This is the outer cover of a transformer coil: it binds and protects the last layer of a 400 V winding, and holds in the resin that seals the coil's ends. The winding under it is 196 mm wide and 388 mm deep, with straight flanks, curved shoulders and flat ends whose corners have a 16 mm radius. Its conductors fill the middle 310 mm of a coil 334 mm high. The coil is varnished and baked first, and then resin is poured 12 mm deep on each end, up to the full height. The next coil's axis is 220 mm away, and cooling air has to rise between the two. Heat from the winding also leaves through this cover, at class F temperatures up to 155 °C. Plan on 1,800 a year in a winding shop without moulds.

Glass cloth is wound over the finished coil while it is still on the winding machine. It bears 155 °C, soaks up the varnish and bakes into a hard shell that ties down the last turns.

The cover is as high as the coil, 334 mm, and so stands 12 mm above the conductors at each end. Once baked, that rim is stiff enough to dam the resin, and the ends can be poured without a mould round them.

I keep it 1 mm thick. Heat has to pass through it, and thickness counts twice in the gap between coils: at 198 mm wide on a 220 mm pitch, 22 mm stays open for air.

Inside, it follows the winding closely, so no air pocket insulates the flanks. Outside, strips of cloth laid in where the shoulders meet the ends fill out the four corners to a 3 mm radius.

The model, in FreeCAD:

```python
"""Wrap. Glass cloth; strips of it, laid in, square the corners."""

import math

import FreeCAD as App
import Part
from FreeCAD import Vector

STACK = 186
PAD_T = 4
WEDGE_T = 3
CLAMP_IN = STACK / 2 + PAD_T
COIL_H, SHOULDER = 334, 127
BORE_X = 45
BORE_Y = CLAMP_IN + WEDGE_T
FORMER_T = 3
FORMER_END = 8
FORMER_X = BORE_X + FORMER_T
FORMER_Y = BORE_Y + FORMER_END
SECONDARY_T = 26
PRIMARY_T = 22
BARRIER_T = 2
WRAP_T = 1
DUCT = 12                                   # width of an air duct; each flat end of the coil has three, one behind another
BARRIER_OUT = SECONDARY_T + BARRIER_T
PRIMARY_Y = FORMER_Y + BARRIER_OUT + 2 * DUCT
OUTER_X, OUTER_Y = FORMER_X + BARRIER_OUT + PRIMARY_T, PRIMARY_Y + PRIMARY_T + DUCT
OUTER_FLAT, OUTER_R, PRIMARY_R = 80, 2, 16  # corner radii: the wrap's, to which WRAP_T is added, and that of the strip under it


def outer_outline(radius, grow=0):
    """Straight sides in the core's windows, curved shoulders, and flat ends over the ducts."""
    # The shoulder's arc leaves the side tangentially and aims at the end of the flat
    dx, dy = OUTER_X - OUTER_FLAT, OUTER_Y - SHOULDER
    shoulder_r = (dx ** 2 + dy ** 2) / (2 * dx)
    shoulder = Vector(OUTER_X - shoulder_r, SHOULDER, 0)

    # The corner's arc touches the shoulder from inside, and the flat end
    rise = dy - radius
    corner = shoulder + Vector(math.sqrt((shoulder_r - radius) ** 2 - rise ** 2), rise, 0)
    angle = math.atan2(rise, corner.x - shoulder.x)

    def on_arc(centre, r, a):
        return centre + Vector(math.cos(a), math.sin(a), 0) * (r + grow)

    points = [
        on_arc(shoulder, shoulder_r, 0),
        on_arc(shoulder, shoulder_r, angle / 2),
        on_arc(shoulder, shoulder_r, angle),
        on_arc(corner, radius, (angle + math.pi / 2) / 2),
        on_arc(corner, radius, math.pi / 2),
    ]
    side, end = points[0], points[-1]

    edges = []
    for way in (-1, 1):
        for hand in (-1, 1):
            p = [Vector(hand * v.x, way * v.y, 0) for v in points]
            edges.append(Part.Arc(p[0], p[1], p[2]).toShape())
            edges.append(Part.Arc(p[2], p[3], p[4]).toShape())
        edges.append(Part.makeLine(Vector(way * side.x, -side.y, 0), Vector(way * side.x, side.y, 0)))
        edges.append(Part.makeLine(Vector(-end.x, way * end.y, 0), Vector(end.x, way * end.y, 0)))
    return Part.Face(Part.Wire(Part.sortEdges(edges)[0]))


outside = outer_outline(OUTER_R, WRAP_T)
inside = outer_outline(PRIMARY_R)
height = Vector(0, 0, COIL_H)

result = outside.extrude(height).cut(inside.extrude(height))
Part.show(result)
```
